- Closes all 96 wells of a polypropylene PCR plate, then peels off whole. 2,000,000 a year.
- Datum: plate centre. Well centres at 9 mm pitch, 12 along x, 8 along y; rims 7 mm outside, 5.5 mm inside, 0.5 mm above a 123 x 80.6 mm top.
- Laid by eye, up to 2 mm off; 2 mm must still remain past every rim.
- Gloved fingers need 7 mm beyond the top at both ends, even then.
- Later, by hand and with under 20 N, everything beyond the 127.76 x 85.48 mm base must go.
- The cover on its underside is split at x = ±62 mm; only the middle comes off before use.
- Leaving the plate takes 0.2 N per mm of peel line. A pull on one corner must not tear it.
- Liquid visible; -20 °C to a 105 °C lid, with 2.6 N up from each well; nuclease-free.

Clear heat-set polyester, 0.051 mm, stands the lid and shows the liquid. A 0.042 mm coat of crosslinked, nuclease-free acrylic covers the whole underside, because a patterned coat would miss the 0.75 mm rims when laid 2 mm off.

At 80.4 mm wide, the film keeps 3.2 mm past the side rims at worst. At 143 mm long, it leaves 8 mm to hold at the worse end. Those ends can't stay, so a perforated row crosses the film at x = ±60.95 mm, inboard of the cover's split, and a tear meets no cover.

Each row has 20 slits of 3.1 mm with 0.8 mm bridges. The edge bridges are 1.6 mm: at 200 MPa they break at 16.3 N, just above the 0.2 x 80.4 = 16.1 N that peeling a full-width line takes. This and the hot seal need testing. Because the bridges outlast the peel, an end pulled upward lifts the film instead of tearing. To remove an end, pin the film along the row with a paddle and draw the end outward and down over the top's edge, starting at one corner, so that the bridges break one by one, at 16.3 N at most; all together they would take 188 N.

A steel-rule die cuts outline and slits in one stroke; 3 mm corners help the waste strip away.

CAD program (CadQuery, mm):

```python
"""Sealing film. Polyester face with its adhesive coat, which lies at z = 0; a tab beyond each row of perforations."""

import cadquery as cq

FACE_T = 0.051
ADHESIVE_T = 0.042
FILM_T = FACE_T + ADHESIVE_T
FILM_L = 143
FILM_W = 80.4
FILM_R = 3
PANEL_L = 121.9  # between the two rows
PERF_COUNT, PERF_L, BRIDGE = 20, 3.1, 0.8
PERF_W = 0.1  # a slit with no slug, drawn as wide as the rule's bevel opens it

perforations = (
    cq.Workplane("XY")
    .rarray(PANEL_L, PERF_L + BRIDGE, 2, PERF_COUNT)
    .slot2D(PERF_L, PERF_W, 90)
    .extrude(FILM_T)
)

film = (
    cq.Workplane("XY")
    .box(FILM_L, FILM_W, FILM_T, centered=(True, True, False))
    .edges("|Z")
    .fillet(FILM_R)
    .cut(perforations)
)

result = film
```
